- Protects the outer corner of a guitar body, where the top or back plate meets the side, and seals the plate's end grain.
- Each strip covers half of one edge, from the centre line at the tail to the centre line at the neck. Its outer face continues the side.
- Outer path from the tail: arcs of R400 through 11°, R139/25°, R133/81°, R650/6°, R80/54° the other way, R195/15°, R95/63° and R125/33°, then 31.3 mm straight.
- The side is 2 mm thick and will stop wherever this strip ends, at most 8 mm from the plate's face.
- Behind it lie a 3 mm deep decorative strip and then a lining, both starting 2 mm inside the path.
- It takes knocks and the rub of the player's arm and thigh.
- Four per guitar, 96 a year.

The edge gets knocked, so it should be a hard wood that also bends. Rosewood does both.

The strip is 2 mm thick, which fills the space in front of the decorative strip and lining and continues the side. Its tightest bend is the 80 mm waist. There the surface strain is 2 / (2 x 81) = 1.2%, which hot wood takes over a form.

I make it 6 mm high. The first 3 mm cover the plate's edge; the next 3 mm cover the glue line and give a second gluing face on the lining. A strip only 3 mm high would end exactly at that glue line.

The section is a plain rectangle, so one strip fits either half of either plate when turned over. The ends are square and butt on the centre line.

The model, in CadQuery:

```python
"""Binding."""

from math import copysign, cos, radians, sin
import cadquery as cq

RIM = [(400, 11), (139, 25), (133, 81), (650, 6), (80, -54), (195, 15), (95, 63), (125, 33)]  # radius and turn, tail to neck
SIDE_T = 2
BINDING_H = 6


def rim(inset):
    """The treble half of the body's outline, from the tail to the neck and closed along the centreline."""
    x, y, heading = 0, inset, 0
    line = cq.Workplane("XY").moveTo(x, y)
    for radius, turn in RIM:
        r = copysign(radius, turn) - inset  # negative where the outline turns right
        a = radians(heading)
        mid, end = [
            (x + r * (sin(b) - sin(a)), y + r * (cos(a) - cos(b)))
            for b in (radians(heading + turn / 2), radians(heading + turn))
        ]
        line = line.threePointArc(mid, end)
        x, y = end
        heading += turn
    return line.lineTo(0, y).close()


BINDING = (0, SIDE_T, BINDING_H)


def bent_strip(inset, thickness, height):
    outer = rim(inset).extrude(height / 2, both=True)
    inner = rim(inset + thickness).extrude(height / 2, both=True)
    return outer.cut(inner)


result = bent_strip(*BINDING)
```
